This is the visible top half of a child's floor robot; 50,000 a year. Datum: body axis, x rearward, z up from the floor, mm.
- Lower shell: 132 across at the seam, z 28. Its lip, radius 64.6, rises to 29.8. Screws of 2.6 arrive at (−27, ±24.5, 44) and (25, ±47, 38).
- Crown no higher than 80.
- Key board hangs with its top at z 47; 2.6 screws at (−29.5, ±11), (−13, ±15), (40, ±28.5).
- Upright keys: 15.2 × 20.2 at x −4.3; two leaves 17 × 19.5 near (2.5, ±23); pad 41.4 × 56 at x 27.2.
- Face insert: oval 76.4 × 55 centred (−54.2, 0, 37.6), leaning back 19°, with a crest up to x −16.5. Upright 2 mm screws at (−42, ±31.7), through tabs whose tops lie at z 43.4 there and fall 20° rearward.
- Soft antenna feet, 4.6 eyes at (−36, ±25.3), held between z 52.8 and 57.8. The antennae's roots, 6.6 × 5.6, rise through the skin at (−43.6, ±25.3), leaning 15° outward.
- Rear USB plug body 10.6 × 8.5, centred at z 33.9.
- 100 N pressed down; 850 mm drop.

A hand on top and a drop both call for a tough closed form, so this is a dome in ABS with a 2.2 mm wall, 45 mm high over the seam. It is injection moulded: one shot gives the skin, the key holes and every boss. The key holes and bosses run upright, so the core forms them; only the leaning face opening needs a slide.

Key holes clear the caps by 0.25 mm a side and, like the face opening, have 0.5 mm rounded edges. Inside the rim a rebate of 64.8 mm radius takes the lip with 0.2 mm play, so the halves locate each other before the screws pull.

Bosses for 2.6 mm screws are 5.2 mm across with 2.1 mm pilots; those for 2 mm screws are 4.4 with 1.6. The antenna and face bosses are stiffened by 1.2 mm ribs; those at the antennae end at z 57.8, where the soft feet bear. A small ledge supports the crest's tip. Strength at the key holes needs a press test.

The model, in build123d:

```python
"""Upper shell."""

import functools
import math
from build123d import *

BODY_R = 66
SEAM_Z = 28
DOME_H = 45
DOME_N = 2.14  # fullness of the dome; 2 is an ellipse
BELLY_Z = 3  # ground clearance
BELLY_R = 30  # flat part of the underside
BELLY_N = 3.2
WALL, RIB_T = 2.2, 1.2
SEAM_DRAFT = 1.5
SEAM_GAP = 0.4
LIP_R = 64.6
LIP_Z = 30
LIP_PLAY = 0.2
DRAFT = 0.7
EDGE_BLEND = 0.5  # of the dome, round the face and the keys
FACE_LEAN = 19
FACE = Plane((-54.2, 0, 37.6), (0, -1, 0), (-math.cos(math.radians(FACE_LEAN)), 0, math.sin(math.radians(FACE_LEAN))))
BEZEL_A, BEZEL_B, BEZEL_SINK, BEZEL_T = 38.2, 27.5, 0.5, 2
FACE_DRAFT = 1
CREST = [(1.7, 46), (2.1, 41.8), (3.6, 38.2), (6.4, 34.4), (10.6, 30.4), (16, 26.4)]  # half width, height
SLOT_TIP_X = -15.1
SLOT_TIP_W = 3.4
CREST_REST = (-18.5, 67)  # front and underside of the ledge under the crest's tip
TAB_AT = (-42, 31.7)
TAB_Z = 41
TAB_T = 2.4
ANTENNA = [(-43.6, 52, 3.3, 2.8), (-43.6, 57, 3.3, 2.8), (-43.8, 61.5, 3.1, 2.8), (-44.7, 66.5, 2.9, 2.8), (-46.8, 71.3, 3.1, 3.2),
           (-50.4, 74.8, 3.9, 4.2), (-54.8, 76, 4.4, 4.9), (-58.8, 75.6, 3.8, 4.7)]
ANTENNA_Y = 25.3
FOOT_X = -36
FOOT_Z = 52.2
FOOT_T = 5
FOOT_SQUEEZE = 0.6
FOOT_TOP = FOOT_Z + FOOT_SQUEEZE + FOOT_T
KEY_GAP = 0.25
MIDDLE_KEY = (-4.3, 7.6, 10.1, 2.6)  # x of the middle, half length, half width, fullness
SIDE_KEY = [(3, 13.4), (7.6, 15.5), (11.3, 21.5), (10.6, 27.3), (7, 31.2), (2.8, 32.8), (-2.6, 29.2), (-5.8, 23.8), (-5.6, 18.4), (-2.2, 14.8)]
PAD = (27.2, 20.7, 28, 1.7)
USB_WINDOW = (12, 38.6, 29.2)  # width, top and sill, for the 10.6 x 8.5 body of a USB Micro-B plug
BAFFLE_X, BAFFLE_Z = 59.8, 36.2  # shuts the window above the socket
KEY_BOARD_Z, BOARD_T = 45.4, 1.6
KEY_POSTS = [(x, s * y) for x, y in ((-29.5, 11), (-13, 15), (40, 28.5)) for s in (-1, 1)]
SMALL = (2, 1.6, 2.3, 4.4)
LARGE = (2.6, 2.1, 2.9, 5.2)
SHELL_SCREWS = [(-27, -24.5, 44), (-27, 24.5, 44), (25, -47, 38), (25, 47, 38)]  # x, y and where boss and well meet


def tan(degrees):
    return math.tan(math.radians(degrees))


def both_sides(x, y):
    return [(x, -y), (x, y)]


def grown(points, by, closed=True):
    """Points of an anticlockwise outline, moved outward."""
    out = []
    for k, (x, y) in enumerate(points):
        a, b = (points[k - 1], points[(k + 1) % len(points)]) if closed else (points[max(k - 1, 0)], points[min(k + 1, len(points) - 1)])
        run = math.dist(a, b)
        out.append((x + by * (b[1] - a[1]) / run, y - by * (b[0] - a[0]) / run))
    return out


def meridian(upper, offset):
    """The body's outline as (radius, height), from the seam to the crown or to the flat of the belly."""
    start, high, n = (0, DOME_H, DOME_N) if upper else (BELLY_R, BELLY_Z - SEAM_Z, BELLY_N)

    def point(turn):
        reach = (abs(math.cos(turn)) ** n + abs(math.sin(turn)) ** n) ** (-1 / n)
        rise = high * reach * math.sin(turn)
        return start + (BODY_R - start - abs(rise) * tan(SEAM_DRAFT)) * reach * math.cos(turn), SEAM_Z + rise

    turns = [k * math.pi / 20 for k in range(1, 10)]
    middle = [grown([point(t + d) for d in (-0.01, 0, 0.01)], offset if upper else -offset, False)[1] for t in turns]
    return [(BODY_R + offset, SEAM_Z), *middle, (start, SEAM_Z + high + (offset if upper else -offset))]


def flank(upper, offset):
    return Edge.make_spline([Vector(-r, 0, z) for r, z in meridian(upper, offset)], [Vector(tan(SEAM_DRAFT), 0, 1 if upper else -1).normalized(), Vector(1, 0, 0)])


def lines(*points):
    """Straight edges through points given as (radius, height)."""
    return [Edge.make_line((-a[0], 0, a[1]), (-b[0], 0, b[1])) for a, b in zip(points, points[1:])]


@functools.cache
def skin(offset=0.0):
    """The whole body, larger or smaller by offset."""
    low, top = BELLY_Z - offset, SEAM_Z + DOME_H + offset
    return Solid.revolve(Face(Wire([flank(True, offset), *lines((0, top), (0, low), (BELLY_R, low)), flank(False, offset)])), 360, Axis.Z)


def skin_z(x, y, offset=0.0, upper=True):
    """Height of the dome, or of the belly, over a point of the floor."""
    r, rows = math.hypot(x, y), meridian(upper, offset)
    return next((b[1] + (a[1] - b[1]) * (r - b[0]) / (a[0] - b[0]) for a, b in zip(rows, rows[1:]) if r >= b[0]), rows[-1][1])


def block(x0, x1, y0, y1, z0, z1):
    return Solid.make_box(abs(x1 - x0), abs(y1 - y0), abs(z1 - z0), Plane((min(x0, x1), min(y0, y1), min(z0, z1))))


def peg(x, y, z0, z1, d, draft=0.0):
    """A round post or core pin that is d across at z0 and widens toward z1 by the draft."""
    base = Plane((x, y, z0), (1, 0, 0), (0, 0, z1 - z0))
    return Solid.make_cone(d / 2, d / 2 + abs(z1 - z0) * tan(draft), abs(z1 - z0), base) if draft else Solid.make_cylinder(d / 2, abs(z1 - z0), base)


def rib(x0, x1, y0, y1, z0, z1, draft=DRAFT):
    """A rib of that plan at z0, which widens toward z1 by the draft."""
    w, d, h = abs(x1 - x0), abs(y1 - y0), abs(z1 - z0)
    more, up = h * tan(draft), math.copysign(1, z1 - z0)
    base = Plane((min(x0, x1), max(y0, y1) if up > 0 else min(y0, y1), z0), (1, 0, 0), (0, -up, 0))
    return Solid.make_wedge(w, h, d, -more, -more, w + more, d + more, Plane(base.origin, base.x_dir, base.z_dir))


def key_outline(x, a, b, n, count=24):
    turns = [2 * math.pi * (k + 0.5) / count for k in range(count)]
    reach = [(abs(math.cos(t)) ** n + abs(math.sin(t)) ** n) ** (-1 / n) for t in turns]
    return [(x + a * r * math.cos(t), b * r * math.sin(t)) for t, r in zip(turns, reach)]


def side_outline(side):
    return [(x, side * y) for x, y in SIDE_KEY][::side]


def key_prism(outline, by, draft=DRAFT, z0=42, z1=78):
    """An upright prism round a key's outline, larger by so much at the skin; it widens downward by the draft."""
    level = skin_z(*(sum(p[k] for p in outline) / len(outline) for k in (0, 1)))
    steps = list(range(len(outline) + 1))
    rings = [Edge.make_spline([Vector(x, y, z) for x, y in grown(outline, by + (level - z) * tan(draft))], periodic=True, parameters=steps) for z in (z0, z1)]
    return Solid.make_loft([Wire([ring]) for ring in rings], True)


def face_prism(by, z0=-34, z1=14):
    """The bezel's outline with its crest, drawn along the face's normal, in the face's coordinates."""
    side = [(BEZEL_A * math.sin(t), -BEZEL_B * math.cos(t)) for t in (math.radians(14 * k) for k in range(1, 11))] + CREST[::-1]
    points = [(-x, y) for x, y in side[::-1]] + [(0, -BEZEL_B)] + side
    steps = [sum(math.dist(a, b) for a, b in zip(points[:k], points[1:k + 1])) for k in range(len(points))]
    rings = []
    for z in (z0, z1):
        curve = Edge.make_spline([Vector(x, y, z) for x, y in grown(points, by + z * tan(FACE_DRAFT), False)], parameters=steps)
        rings.append(Wire([curve, Edge.make_line(curve @ 1, curve @ 0)]))
    return Solid.make_loft(rings, True)


def antenna_room(side, gap):
    """The way that an antenna's root takes into the shell."""
    x, _, thick, wide = ANTENNA[1]
    y = side * (ANTENNA_Y + 0.4)
    with BuildPart() as room:
        with BuildSketch(Plane.XY.offset(FOOT_Z - 3)):
            with Locations((x + thick + gap - 7, y)):
                SlotOverall(14, 2 * (wide + gap + 0.4))
        extrude(amount=14, taper=DRAFT)
    return room.part


def key_holes():
    return [key_prism(outline, KEY_GAP) for outline in (key_outline(*MIDDLE_KEY), side_outline(-1), side_outline(1), key_outline(*PAD))]


def face_opening(by=0.0):
    return (FACE.location * face_prism(by)) & block(-90, SLOT_TIP_X - SLOT_TIP_W / 2, -50, 50, 0, 90)


def slot_tip(by=0.0):
    """The upright, rounded end of the crest's slot."""
    with BuildPart() as tip:
        with BuildSketch(Plane.XY.offset(60)):
            with Locations((SLOT_TIP_X - 5, 0)):
                SlotOverall(10 + 2 * by, SLOT_TIP_W + 2 * by)
        extrude(amount=20)
    return tip.part


def tab_slope(lift=0.0):
    """All that lies under the slanted joint between the bezel's tabs and their bosses."""
    lean = math.radians(FACE_LEAN + FACE_DRAFT)
    return Plane((TAB_AT[0], 0, TAB_Z + TAB_T + lift), (0, 1, 0), (math.sin(lean), 0, math.cos(lean))).location * block(-45, 45, -12, 12, -12, 0)


def dome_edges(shell):
    """Where the dome's skin meets its openings."""
    return [edge for edge in shell.faces().sort_by(SortBy.AREA)[-1].edges() if (edge @ 0.5).Z > LIP_Z and abs((edge @ 0.4).Y) > 0.01]


hanging = [(x, y, z, LARGE) for x, y, z in SHELL_SCREWS] + [(x, y, KEY_BOARD_Z + BOARD_T, LARGE) for x, y in KEY_POSTS]
hanging += [(x, y, FOOT_Z + FOOT_SQUEEZE, SMALL) for x, y in both_sides(FOOT_X, ANTENNA_Y)]
with BuildPart() as room:
    add(skin(-WALL))
    add([peg(x, y, z, 80, screw[3], DRAFT) for x, y, z, screw in hanging], mode=Mode.SUBTRACT)
    add([peg(x, y, TAB_Z, 70, SMALL[3], DRAFT) - tab_slope() for x, y in both_sides(*TAB_AT)], mode=Mode.SUBTRACT)
    gussets = [(x + 1.5, x + 5, y, FOOT_TOP) for x, y in both_sides(FOOT_X, ANTENNA_Y)] + [(x + 1.5, x + 6.5, y, TAB_Z + TAB_T + 0.6) for x, y in both_sides(*TAB_AT)]
    add([rib(x0, x1, y - RIB_T / 2, y + RIB_T / 2, z, 80) for x0, x1, y, z in gussets], mode=Mode.SUBTRACT)
    add([rib(FOOT_X - RIB_T / 2, FOOT_X + RIB_T / 2, s * (ANTENNA_Y - 1.5), s * (ANTENNA_Y - 5), FOOT_TOP, 80) for s in (-1, 1)], mode=Mode.SUBTRACT)
    add(rib(CREST_REST[0], SLOT_TIP_X + RIB_T, -SLOT_TIP_W / 2 - RIB_T, SLOT_TIP_W / 2 + RIB_T, CREST_REST[1], 80), mode=Mode.SUBTRACT)
    add(rib(BAFFLE_X, BAFFLE_X + RIB_T, -8, 8, BAFFLE_Z, 50), mode=Mode.SUBTRACT)
    add(peg(0, 0, SEAM_Z - 1, LIP_Z, 2 * (LIP_R + LIP_PLAY)))  # rebate of the lap joint
with BuildPart() as shell:
    add(skin())
    split(bisect_by=Plane.XY.offset(SEAM_Z + SEAM_GAP / 2))
    add(key_holes(), mode=Mode.SUBTRACT)
    add([cut - skin(-BEZEL_SINK - BEZEL_T - 0.1) for cut in (face_opening(), slot_tip())], mode=Mode.SUBTRACT)
    fillet([edge for edge in dome_edges(shell.part) if (edge @ 0.5).X < SLOT_TIP_X], EDGE_BLEND)
    fillet([edge for edge in dome_edges(shell.part) if (edge @ 0.5).X > SLOT_TIP_X + 1], EDGE_BLEND)
    add(room.part, mode=Mode.SUBTRACT)
    add([peg(x, y, z - 0.01, skin_z(x, y, -WALL) - 0.3, screw[1], -0.5) for x, y, z, screw in hanging], mode=Mode.SUBTRACT)
    add([peg(x, y, TAB_Z, skin_z(x, y, -WALL) - 0.5, SMALL[1], -0.5) for x, y in both_sides(*TAB_AT)], mode=Mode.SUBTRACT)
    add([antenna_room(side, KEY_GAP + 0.1) for side in (-1, 1)], mode=Mode.SUBTRACT)
    with BuildSketch(Plane.YZ.offset(BAFFLE_X + RIB_T + 0.3)) as window:
        with Locations((0, USB_WINDOW[1])):
            Trapezoid(USB_WINDOW[0] + 0.8, 14, 88, align=(Align.CENTER, Align.MAX))
        fillet(window.vertices().group_by(Axis.Y)[-1], 2)
    extrude(amount=10, mode=Mode.SUBTRACT)

result = shell.part
```
